A laser switch under each corner of an indoor robot looks for stair edges. Design the bracket that holds one switch under the base plate and fixes its aim.

Datum: the plate's underside, midway between two M4 threads that lie 18 mm apart across the beam. The floor is 70 mm below.
- The beam dips 28° and must meet the floor 128 mm ahead of the datum.
- Switch: 16 mm long, 30 mm wide, 11 mm high, 12 g. The beam leaves the middle of its front face. Two 3.4 mm holes run through its height, 22 mm apart and 9 mm behind that face.
- All screws are driven from below; there is no access for nuts.
- A shell floor lies 34 mm below the plate. Ahead of the switch it curves up, and a 22 mm window there, centred 35 or 41 mm ahead of the datum depending on the corner, lets the beam out.
- Four to a robot, 48 a year.

The aim is one angle, so one bend can set it. I cut a strip of 2 mm 5052 sheet and fold it by 28°. At 48 a year that needs no tool, and a 12 g switch puts no real load on it.

The strip is 30 mm wide, as wide as the switch. Its foot is 20 mm long with two 4.5 mm holes for the M4 screws. The tab is also 20 mm long, so the 16 mm switch lies fully on its flat part, clear of the bend. The switch's front is level with the tab's tip, and nothing stands in the beam.

As nuts can't be reached, the tab has two M3 threads, 22 mm apart and 9 mm from the tip. Two millimetres of sheet gives four turns, enough for this weight. They are tapped after bending. The lower front corner of the switch hangs about 21 mm below the plate, 13 mm above the flat of the shell floor. At two of the robot's corners the shell curves up beside the switch, and only about 3 mm is left there.

The part in CadQuery (millimetres):

```python
"""Floor bracket. The origin is on the plate's underside at the bend, 12 mm ahead of the brief's datum; the beam points to +x, and +z is up."""

import math
import cadquery as cq

FLOOR_DIP = 28
FLOOR_SENSOR, FLOOR_SENSOR_HOLES, FLOOR_LEG, FLOOR_FOOT_HOLES = (16, 30, 11), [(-9, -11), (-9, 11)], 20, [(-12, -9), (-12, 9)]
SHEET_T, SHEET_R = 2, 2
FLOOR_LINE = [(-FLOOR_LEG, -SHEET_T / 2), (0, -SHEET_T / 2), (FLOOR_LEG * math.cos(math.radians(FLOOR_DIP)), -SHEET_T / 2 - FLOOR_LEG * math.sin(math.radians(FLOOR_DIP)))]
THREAD = {3: (0.5, 2.5, 3.4), 4: (0.7, 3.3, 4.5), 5: (0.8, 4.2, 5.5), 6: (1, 5, 6.6), 8: (1.25, 6.8, 9)}


def folded(line, thickness, radius, width, dip):
    """A strip, bent down by dip along the centre line (x, z) and centred on y = 0."""
    start, bend, tip = line
    h = thickness / 2
    miter = h * math.tan(math.radians(dip / 2))
    dx, dz = h * math.sin(math.radians(dip)), h * math.cos(math.radians(dip))
    upper = (bend[0] + miter, bend[1] + h)
    lower = (bend[0] - miter, bend[1] - h)
    return (
        cq.Workplane("XZ")
        .polyline([
            (start[0], start[1] + h), upper, (tip[0] + dx, tip[1] + dz),
            (tip[0] - dx, tip[1] - dz), lower, (start[0], start[1] - h),
        ])
        .close()
        .extrude(width / 2, both=True)
        .edges("|Y").edges(cq.selectors.NearestToPointSelector((upper[0], 0, upper[1])))
        .fillet(radius + thickness)
        .edges("|Y").edges(cq.selectors.NearestToPointSelector((lower[0], 0, lower[1])))
        .fillet(radius)
    )


# the upper edge of the bracket's tip, with x along the leg
DIP_SIN, DIP_COS = math.sin(math.radians(FLOOR_DIP)), math.cos(math.radians(FLOOR_DIP))
FLOOR_TAB = cq.Plane(
    origin=(FLOOR_LINE[2][0] + SHEET_T / 2 * DIP_SIN, 0, FLOOR_LINE[2][1] + SHEET_T / 2 * DIP_COS),
    xDir=(DIP_COS, 0, -DIP_SIN),
    normal=(DIP_SIN, 0, DIP_COS),
)

result = (
    folded(FLOOR_LINE, SHEET_T, SHEET_R, FLOOR_SENSOR[1], FLOOR_DIP)
    .copyWorkplane(cq.Workplane("XY"))
    .pushPoints(FLOOR_FOOT_HOLES)
    .hole(THREAD[4][2])
    .copyWorkplane(cq.Workplane(FLOOR_TAB))
    .pushPoints(FLOOR_SENSOR_HOLES)
    .hole(3)
)
```
